The lower half of a calf wrap is tightened by a lace on the leg's inner side. This piece spans the front opening and takes the lace's pull. Angles run from the middle of the back toward the leg's outer side; heights are above the ankle joint.

- The wrap's outer face is a cone of 68 mm radius at 300 mm, narrowing downward by 9 degrees. It reaches from 220 to 299.7 mm and is open from 177 to 183 degrees.
- A notch in its lower edge ends at about 105 degrees and must stay uncovered.
- The lace's hook has a base 7 mm across and stands at 242 degrees, 264 mm high.
- A tab of the upper half begins at 303 mm.
- The lace is wound by hand. The suit's main pull is held higher up.
- 20 a year.

One end has to be sewn down and the other drawn by the lace, so the panel is a plain strip of 1.5 mm fabric lying on the outside of the wrap. It follows the wrap's 9 degree cone, which lets me laser cut it flat.

It begins at 108 degrees, just past the notch, and has almost 70 degrees of overlap on the outer side for its seams. It crosses the opening and ends at 250 degrees. That puts 8 degrees of cloth beyond the middle of the hook, about 9 mm, so the hook's stitches do not sit on the edge.

The height is 222 to 297 mm. This stays inside both edges of the wrap, clear of the tab above, and spreads the lace's pull over 75 mm of shin.

The part in CadQuery (millimetres):

```python
"""Shin panel, drawn about the middle of the back. Its place on the wrap is 179 degrees round from there, toward the leg's outer side."""

import math
import cadquery as cq

CALF_Z = 300
CALF_R = 68
GIRDLE = (CALF_Z, CALF_R, 9)
CLOTH = 1.5
SHIN_SPAN = (108, 250)
SHIN_HEIGHTS = (222, 297)


def sind(angle):
    return math.sin(math.radians(angle))


def cosd(angle):
    return math.cos(math.radians(angle))


def tand(angle):
    return math.tan(math.radians(angle))


def on_tier(tier, lift, z):
    """A point of the wrap, as radius and height about its own axis."""
    z0, r0, slope = tier
    return r0 + (z - z0) * tand(slope) + lift / cosd(slope), z


def panel(thick, tier, lift, span, heights):
    """A cloth panel: its outer face is a cone, so that it can be cut flat."""
    slope = tier[2]
    outer = [on_tier(tier, lift, z) for z in heights]
    inner = [(r - thick * cosd(slope), z + thick * sind(slope)) for r, z in reversed(outer)]
    return (
        cq.Workplane("XZ")
        .polyline(outer + inner)
        .close()
        .revolve(span[1] - span[0], (0, 0), (0, 1))
        .rotate((0, 0, 0), (0, 0, 1), span[0] - 90)
    )


def centred(span):
    return [a - sum(span) / 2 for a in span]


result = panel(CLOTH, GIRDLE, CLOTH, centred(SHIN_SPAN), SHIN_HEIGHTS)
```
